- Holds a round emblem in front of a lit sign, so that it stands out from the face.
- Datum: emblem centre, on the front of the sign's flat acrylic face.
- The emblem is an acrylic disc, 173.8 mm across and 3 mm thick, weighing 85 g. It sits at the front end, concentric with the datum.
- A flat trim passes the place, nowhere nearer than 118 mm to the same centre.
- The emblem may stand up to 25 mm proud.
- Indoors, lit from behind, with the lower edge about 2.03 m above the floor, where a raised hand can reach it. No fixing may show.
- 300 a year.

A short piece of acrylic tube does the whole job: it spaces the disc, hides its edge, and cements to the acrylic behind it without screws.

The tube is 180 mm outside with a 3 mm wall. Its 174 mm bore leaves 0.1 mm round the disc, a gap that cement fills. That holds only at nominal size: the bore of stock tube this wide can be off by half a millimetre or more, and then a 173.8 mm disc may not go in. So each batch of tube is measured before its discs are cut, and the disc's designer is asked to have them cut 0.2 mm smaller than the narrowest bore found: 173.3 mm for a bore of 173.5 mm, and 173.8 mm for the nominal bore, which the model shows. To the trim there remain 118 − 90 = 28 mm, so the emblem reads as a separate shape. A length of 20 mm stays inside the permitted 25.

The end face gives π/4 × (180² − 174²) = 1,668 mm² for the bond. Ring and disc together weigh about 125 g, or 1.2 N. A hand that drags down on the front edge with 100 N loads the joint more: 100 / 1,668 = 0.06 MPa of shear on average, and 100 × 20 / 72,600 = 0.03 MPa of bending. Even so, the joint is hardly loaded.

At 300 a year a saw cut from coloured stock tube needs no tool. Both ends are cut square, and nothing else is machined.

The model, in build123d:

```python
"""Roundel ring. The origin is the datum, and z points forward, out of the sign's face."""

from build123d import *

RIGHT = (1, 0, 0)
BACK = (0, 1, 0)
UP = (0, 0, 1)
ROUNDEL_D, ROUNDEL_DEPTH, ROUNDEL_WALL = 180, 20, 3  # stock tube at its nominal bore; the discs are cut 0.2 under the narrowest bore of each batch


def seat(point, way):
    """A place at point whose z points along way."""
    return Plane(point, x_dir=BACK if way[0] else RIGHT, z_dir=way).location


def seats(points, way, frame=Pos()):
    return [frame * seat(p, way) for p in points]


def rod(points, way, d, length, mode=Mode.ADD):
    """A round boss from each point along way."""
    with Locations(*seats(points, way)):
        Cylinder(d / 2, length, align=(Align.CENTER, Align.CENTER, Align.MIN), mode=mode)


def holes(points, way, d, depth):
    """A hole from each point along way."""
    rod(points, way, d, depth, Mode.SUBTRACT)


def round_tube(d, wall, length, way=UP):
    rod([(0, 0, 0)], way, d, length)
    holes([(0, 0, 0)], way, d - 2 * wall, length)


with BuildPart() as part:
    round_tube(ROUNDEL_D, ROUNDEL_WALL, ROUNDEL_DEPTH)

result = part.part
```
